Design the plate that closes each end of a backgauge's welded base and bolts it to the press.

Datum: lower rear corner of the rear beam's end, y forward, z up.
- Two steel tubes, 76.2 wide and 152.4 high, end on the plate at y = 0 and y = 680. They go through a stress-relief furnace.
- The press has M16 threads at y = 140, 270, 486 and 616, z = 70. The base must adjust 10 mm up or down and 3 mm fore and aft.
- Four jack-screw lugs are welded to the outer face: two 50 wide at y = 205 and 551, from z = 112 to 131; two upright ones at y = 61 to 80 and 676 to 695, z = 45 to 95.
- An M6 earth screw sits at y = 325, z = 112.

Worst load on one plate: 3.5 kN down and 1 kN·m of tipping in its plane. The 460 kg gauge is also lifted by its two plates. 400 a year.

The plate is laser cut from 19.05 mm S235: a flat outline with holes, weldable to tubes and lugs. It is as high as the tubes and stands out 5 mm before and behind them, which gives the fillet welds a ledge.

Four upright slots, 22 wide and 42 high, give an M16 bolt 13 mm each way in height at mid-width, and 3 mm fore and aft. At the full 3 mm their round ends still leave the 10 mm of height that the base needs; slots 38 high would leave only 8 mm there, 2 mm short. The bolts hold by friction, each with a washer 40 wide and 6 thick, as an M16 head alone hardly spans the slot. The outermost carries 3500/4 + 10⁶ × 238/136,600 = 2.6 kN.

A 20 mm hole opposite each tube vents it in the furnace. Two more, at y = 120 and 636, take lifting shackles between the tubes and clear of the lugs. There is 18.4 mm of metal above each. If only two holes carried the whole gauge, the shear there would be 2260/(2 × 18.4 × 19.05) = 3 MPa.

The M6 earth thread is tapped through the plate, and paint is kept off its seat.

The part in FreeCAD (millimetres):

```python
"""End plate. y and z count from the brief's datum, x from the middle of the plate's thickness."""

import FreeCAD as App
import Part
from FreeCAD import Vector

BEAM_YS = (0, 680)  # rear faces of the two beams
BEAM_W = 76.2
BEAM_H = 152.4
END_T, END_LAP = 19.05, 5
MOUNT_Z, MOUNT_SLOT = 70, (22, 20)  # width and travel: 10 each way, even with the bolt 3 off the middle
MOUNT_SLOTS = [(y, MOUNT_Z) for y in (140, 270, 486, 616)]  # M16, into pads of 50 on the press's side frames, shimmed 1 at each end
LIFTING_HOLES = [(120, 124), (636, 124)]  # for shackles
EARTH_SCREW = (325, 112)
RIGHT = Vector(1, 0, 0)


def drilled(points, d):
    """Holes along x at (y, z) points, right through the plate."""
    return [Part.makeCylinder(d / 2, 2 * END_T, Vector(-END_T, y, z), RIGHT) for y, z in points]


def slots(pattern, width, travel):
    """Upright slots at (y, z) points, right through the plate."""
    r, h = width / 2, travel / 2
    shapes = []
    for y, z in pattern:
        a = Vector(-END_T, y - r, z - h)
        b = Vector(-END_T, y + r, z - h)
        c = Vector(-END_T, y + r, z + h)
        d = Vector(-END_T, y - r, z + h)
        wire = Part.Wire([
            Part.Arc(a, Vector(-END_T, y, z - h - r), b).toShape(),
            Part.LineSegment(b, c).toShape(),
            Part.Arc(c, Vector(-END_T, y, z + h + r), d).toShape(),
            Part.LineSegment(d, a).toShape(),
        ])
        shapes.append(Part.Face(wire).extrude(RIGHT * (2 * END_T)))
    return shapes


def make_end_plate():
    length = BEAM_YS[1] + BEAM_W + 2 * END_LAP
    plate = Part.makeBox(END_T, length, BEAM_H, Vector(-END_T / 2, -END_LAP, 0))
    plate = plate.makeFillet(5, [e for e in plate.Edges if e.BoundBox.XLength > END_T / 2])
    cuts = slots(MOUNT_SLOTS, *MOUNT_SLOT)
    cuts += drilled([(y + BEAM_W / 2, BEAM_H / 2) for y in BEAM_YS], 20)  # vents
    cuts += drilled(LIFTING_HOLES, 20)
    cuts += drilled([EARTH_SCREW], 6)
    return plate.cut(cuts)


result = make_end_plate()
Part.show(result)
```
